This is the fixed foot of a small robot arm. It carries the turning shoulder and houses the first drive. Datum: mounting face and turning axis, x forward, mm.

- Floor: four M10 on a 128 square; 6 mm pins at (30, ±69).
- Reducer: 85 mm ring seated at height 134, 16 M4 on 77 from below; its 43.4 mm pulley passes down.
- Motor: 60 square, 96 long, hanging from height 102 at x -52.5; 4 mm plate, M4 at x -51.5 and -35.5, y ±38.
- Shoulder: 174 across, turns above 181.9; seal 162 × 5. A gauge key across the seam sets its zero: notch 5 wide, 2 deep, from x 82.5 outward at y 0.
- Stop blade: foot 48 × 15 at x -64, height 135, M6 at y ±18.
- Harness posts: M4 at (30, ±38).
- Connector plate: 156 high, 138 wide, at x -128, middle at height 90; M4 at y ±62, heights 30, 90 and 150.
- Bottom plate: 166 × 113 about x -22, 2 thick on a 0.8 gasket; M4 at (-98.5, ±25), (-17, ±51) and (54.5, ±25), their 2.2 mm heads not to stand below the mounting face.

Loads: 900 N m tilting in a crash, 130 N m twisting, stop blows to 15 kN. Dry hall. 1,500 a year.

The room round the motor is wider than any opening into it, and 1,500 a year pays for a die. So I cast it in A356 by gravity with sand cores, age it to T6, and mill only seats, faces and holes. The column's wall is 7 mm, the connector box's sides 6.

A deck crosses the column to carry the reducer. It is 9 mm thick under the reducer's ring, with a 56 mm hole that lets the pulley through. Two ledges hang 18 mm below it for the motor's plate and lead the motor's heat into the casting. A rib across the deck holds the blade's pocket.

Tilting asks little of the bolts: even a crash gives 900 / (2 × 0.128) = 3,500 N each. But the column widens upward and overhangs them, so no cutter reaches their seats from above. I core the seats at height 12 and use hard washers. The bottom plate gets a recess 5.5 mm deep, so that the foot stands flat.

The model, in CadQuery:

```python
"""Base."""

import math
import cadquery as cq


def grid(dx, dy):
    return [(i * dx / 2, j * dy / 2) for i, j in ((1, 1), (-1, 1), (-1, -1), (1, -1))]


J1_SEAM = 181.5
WALL = 5
BASE_WALL = 7
STOCK = 1.5  # machining stock on the castings
SEAM = 0.8
LEAD = 0.5  # lead-in chamfers
FOOT = 156
FOOT_HOLES = 128
FOOT_SEAT = 12
FOOT_DOWEL_Y = 69
COLUMN = [(76, 0), (78.8, 27), (83.5, 100), (87, J1_SEAM - SEAM / 2)]  # radius, height
TOP = COLUMN[-1][1]
BOX_BACK, BOX_HALF, BOX_NECK, BOX_TOP = -128, 73, 52, 174  # connector box
DRUM_R = 87
GEAR_INNER = 85
GEAR_SCREWS_PCD, GEAR_SCREWS_COUNT, GEAR_SCREWS_FIRST = 77, 16, 11.25
MOTOR_SLOTS = [(x, y) for x in (1, 17) for y in (38, -38)]
MOTOR_PLATE = 4
LEDGE_HIGH, LEDGE_X, LEDGE_LONG, LEDGE_INNER, LEDGE_OUTER, LEDGE_CUTTER, LEDGE_SWEEP = 18, 3, 42, 31, 48, 25, 40
LEDGE_THREAD = 12
J1_FACE, DECK, J1_MOTOR_X = 134, 10, -52.5
BACK_FACE = 1  # milled off the underside of the deck, for the screw heads
SEAL_D, SEAL_H = 162, 5
LUG_R = 64
BLADE_T = 15
BLADE_FOOT = (48, 11)
BLADE_SCREWS = [(-LUG_R, 18), (-LUG_R, -18)]
STOP_RIB, STOP_RIB_TOP, BLADE_SEAT = (-73, -56), 143, 135
ZERO_NOTCH = (5, 2)
BRACKET_HOLES = [(30, 38), (30, -38)]
BOTTOM = (166, 113, 16)
BOTTOM_X = -22
BOTTOM_DEPTH = 5.5
BOTTOM_MOUTH = (140, 91, 16)
BOTTOM_SCREWS = [*grid(153, 50), (5, 51), (5, -51)]
PANEL_Z = 90
PANEL_MOUTH = (132, 112, 8)
PANEL_SCREWS = [(y, x) for x in (-60, 0, 60) for y in (-62, 62)]
FOOT_BOLTS, FOOT_DOWELS = grid(FOOT_HOLES, FOOT_HOLES), [(30, FOOT_DOWEL_Y), (30, -FOOT_DOWEL_Y)]


def rod(d, z0, z1, points=((0, 0),)):
    return cq.Workplane("XY", origin=(0, 0, z0)).pushPoints(points).circle(d / 2).extrude(z1 - z0)


def slab(x=(-200, 200), y=(-200, 200), z=(-200, 500)):
    return cq.Workplane("XY", origin=(x[0], y[0], z[0])).box(x[1] - x[0], y[1] - y[0], z[1] - z[0], centered=False)


def pad(x, y, w, h, r, z0, z1):
    return slab((x - w / 2, x + w / 2), (y - h / 2, y + h / 2), (z0, z1)).edges("|Z").fillet(r)


def outline(corners):
    """A sketch through corners: u, v, and a radius where the corner is round."""
    points = [c[:2] for c in corners]
    sketch = cq.Sketch().polygon(points + points[:1])
    for u, v, r in (c for c in corners if len(c) == 3):
        sketch = sketch.vertices(cq.selectors.NearestToPointSelector((u, v, 0))).fillet(r).reset()
    return sketch


def turned(profile):
    """A closed profile of (radius, z) revolved about z."""
    return cq.Workplane("XZ").polyline(profile).close().revolve(360, (0, 0, 0), (0, 1, 0))


def fitted_bore(d, depth, z):
    """A bore with a lead-in chamfer at its mouth."""
    r = d / 2
    return turned([(0, z - depth), (r, z - depth), (r, z - LEAD), (r + LEAD, z), (0, z)])


def column(wall=0):
    side = [(r - wall, z) for r, z in COLUMN[:-1]] + [(DRUM_R - wall, TOP + STOCK)]
    return (
        cq.Workplane("XZ")
        .moveTo(0, 0)
        .lineTo(*side[0])
        .spline(side[1:], includeCurrent=True)
        .lineTo(0, TOP + STOCK)
        .close()
        .revolve(360, (0, 0, 0), (0, 1, 0))
        .rotate((0, 0, 0), (0, 0, 1), 160)
    )


def foot():
    half = FOOT / 2
    plan = outline([(half + 2, 0, 400), (half - 1, half, 7), (1 - half, half, 7), (-half - 2, 0), (1 - half, -half, 7), (half - 1, -half, 7)])
    return (
        cq.Workplane("XZ")
        .moveTo(0, -STOCK)
        .lineTo(115, -STOCK)
        .lineTo(115, 13.5)
        .spline([(95, 15), (83, 19), (76, 27)], includeCurrent=True)
        .lineTo(0, 27)
        .close()
        .revolve(360, (0, 0, 0), (0, 1, 0))
        .intersect(cq.Workplane("XY", origin=(0, 0, -5)).placeSketch(plan).extrude(40))
    )


def connector_box(wall=0):
    """It narrows to a neck, so that a key reaches the rear bolts."""
    back = BOX_BACK + (wall + 3 if wall else -STOCK)
    half, neck, top = BOX_HALF - wall, BOX_NECK - wall, BOX_TOP - wall
    low = FOOT_SEAT + 1 if wall else -STOCK
    side = [(back, half), (-86 - wall, half, 14 - wall), (-77 - wall, neck, 10 + wall), (-30, neck)]
    plan = outline(side + [(c[0], -c[1], *c[2:]) for c in side[::-1]])
    roof = [(half + 1, -10), (half + 1, top - 3, 16 - wall)]
    section = outline([*roof, (0, top, 300), *[(-c[0], *c[1:]) for c in roof[::-1]]])
    return (
        cq.Workplane("XY", origin=(0, 0, low))
        .placeSketch(plan)
        .extrude(200)
        .intersect(cq.Workplane("YZ").placeSketch(section).extrude(-200))
    )


def on_joint(edge):
    """True for the edges where the connector box meets the column."""
    return edge.Center().z > 5 and all(math.hypot(v.X, v.Y) < DRUM_R + 0.1 and v.Z < BOX_TOP + 1 for v in edge.Vertices())


# casting, outside
outer = column().union(connector_box()).edges().filter(on_joint).fillet(5).union(foot())

# casting, inside
deck_top = J1_FACE + 2 + STOCK
ledge_z = J1_FACE - DECK - LEDGE_HIGH
ledge_x = J1_MOTOR_X + LEDGE_X
below_deck = column(BASE_WALL).intersect(slab(z=(FOOT_SEAT + 1, J1_FACE - DECK))).edges(">Z").fillet(3)
above_deck = column(BASE_WALL).intersect(slab(z=(deck_top, J1_SEAM - 12))).edges("<Z").fillet(3)
room = (
    connector_box(WALL + 1)
    .union(below_deck)
    .union(above_deck)
    .union(rod(SEAL_D - 2 * STOCK, J1_SEAM - 12, J1_SEAM + 20))
    .cut(rod(2 * DRUM_R, J1_FACE - DECK, deck_top))
    .cut(slab(STOP_RIB, z=(J1_FACE, STOP_RIB_TOP)))
)
for way in (1, -1):
    room = room.cut(pad(ledge_x, way * (LEDGE_INNER + LEDGE_OUTER) / 2, LEDGE_LONG, LEDGE_OUTER - LEDGE_INNER, 5, ledge_z - STOCK, ledge_z + LEDGE_HIGH + 2))
panel_mouth = (
    cq.Workplane("YZ", origin=(BOX_BACK - 20, 0, PANEL_Z))
    .rect(PANEL_MOUTH[1], PANEL_MOUTH[0])
    .extrude(32)
    .edges("|X")
    .fillet(PANEL_MOUTH[2])
)
room = (
    room.union(rod(56, 100, 150))
    .union(pad(BOTTOM_X, 0, *BOTTOM_MOUTH, BOTTOM_DEPTH - 25, BOTTOM_DEPTH + 12))
    .union(panel_mouth)
)
base = outer.cut(room).cut(rod(20, FOOT_SEAT, FOOT_SEAT + 20, FOOT_BOLTS))

# mounting face and bottom plate recess
base = base.cut(slab((-133, 83), (-81, 81), (-STOCK - 0.5, 0)))
base = base.cut(pad(BOTTOM_X, 0, BOTTOM[0] + 1, BOTTOM[1] + 1, BOTTOM[2], -0.5, BOTTOM_DEPTH))

# J1 seam, seal seat and zero notch
base = base.cut(rod(180, TOP, TOP + STOCK + 0.5))
base = base.cut(fitted_bore(SEAL_D, SEAL_H + 0.5, TOP))
wide, deep = ZERO_NOTCH
base = base.cut(cq.Workplane("XY", origin=(DRUM_R - 4.5 + 8, 0, TOP - deep)).slot2D(16, wide).extrude(deep + 0.3))

# deck, J1 reducer pilot and seat of the J1 reducer screws
base = base.cut(rod(92, J1_FACE + 2, deck_top + 0.5))
base = base.cut(fitted_bore(GEAR_INNER, 2, J1_FACE + 2))
base = base.cut(rod(87, J1_FACE - DECK + BACK_FACE - STOCK - 0.5, J1_FACE - DECK + BACK_FACE))

# J1 motor ledges, faced from the side by a cutter on a long arbor
ledge_plate_half = MOTOR_SLOTS[0][1] + 4 / 2 + 3
base = base.cut(pad(ledge_x, 0, 2 * LEDGE_CUTTER + LEDGE_SWEEP, 2 * ledge_plate_half + 2, LEDGE_CUTTER, ledge_z - STOCK - 0.5, ledge_z))

# connector plate face
base = base.cut(slab((BOX_BACK - STOCK - 0.5, BOX_BACK), (-77, 77), (PANEL_Z - 95, PANEL_Z + 95)))

# stop blade pocket
base = base.cut(pad(-LUG_R, 0, BLADE_T + 11, BLADE_FOOT[0] + 0.4, 5.5, BLADE_SEAT, STOP_RIB_TOP + 0.5))

# bottom plate screws, foot bolts and reference holes
base = base.cut(rod(4, BOTTOM_DEPTH - 0.5, FOOT_SEAT + 1.3, [(BOTTOM_X + x, y) for x, y in BOTTOM_SCREWS]))
base = base.cut(rod(11, -0.5, FOOT_SEAT + 0.3, FOOT_BOLTS))
reamed = turned([(0, -0.5), (3, -0.5), (3, 9), (2.9, 9), (2.9, 10), (0, 10 + 0.6 * 2.9)])
for x, y in FOOT_DOWELS:
    base = base.cut(reamed.translate((x, y, 0)))

# J1 reducer screws
base = base.cut(
    cq.Workplane("XY", origin=(0, 0, J1_FACE - DECK - 0.3))
    .polarArray(GEAR_SCREWS_PCD / 2, GEAR_SCREWS_FIRST, 360, GEAR_SCREWS_COUNT)
    .circle(4.5 / 2)
    .extrude(DECK + 0.8)
)

# connector plate screws
base = base.cut(
    cq.Workplane("YZ", origin=(BOX_BACK - 0.5, 0, PANEL_Z))
    .pushPoints(PANEL_SCREWS)
    .circle(4 / 2)
    .extrude(WALL + 4 + 0.8)
)

# J1 motor plate: a wider hole from the top of the deck lets the tap's shank down to the thread
thread_top = ledge_z + LEDGE_THREAD
tap_way = turned([(0, thread_top - 0.6 * 2.5), (2.5, thread_top), (2.5, deck_top + 0.5), (0, deck_top + 0.5)])
motor_screws = [(J1_MOTOR_X + x, y) for x, y in MOTOR_SLOTS]
for x, y in motor_screws:
    base = base.cut(tap_way.translate((x, y, 0)))
base = base.cut(rod(4, ledge_z - 0.3, thread_top + 0.5, motor_screws))

# harness bracket posts and stop blade screws
base = base.cut(rod(4, J1_FACE - DECK - 0.3, deck_top + 0.5, BRACKET_HOLES))
base = base.cut(rod(6, J1_FACE - DECK - 0.3, BLADE_SEAT + 0.5, BLADE_SCREWS))

result = base
```
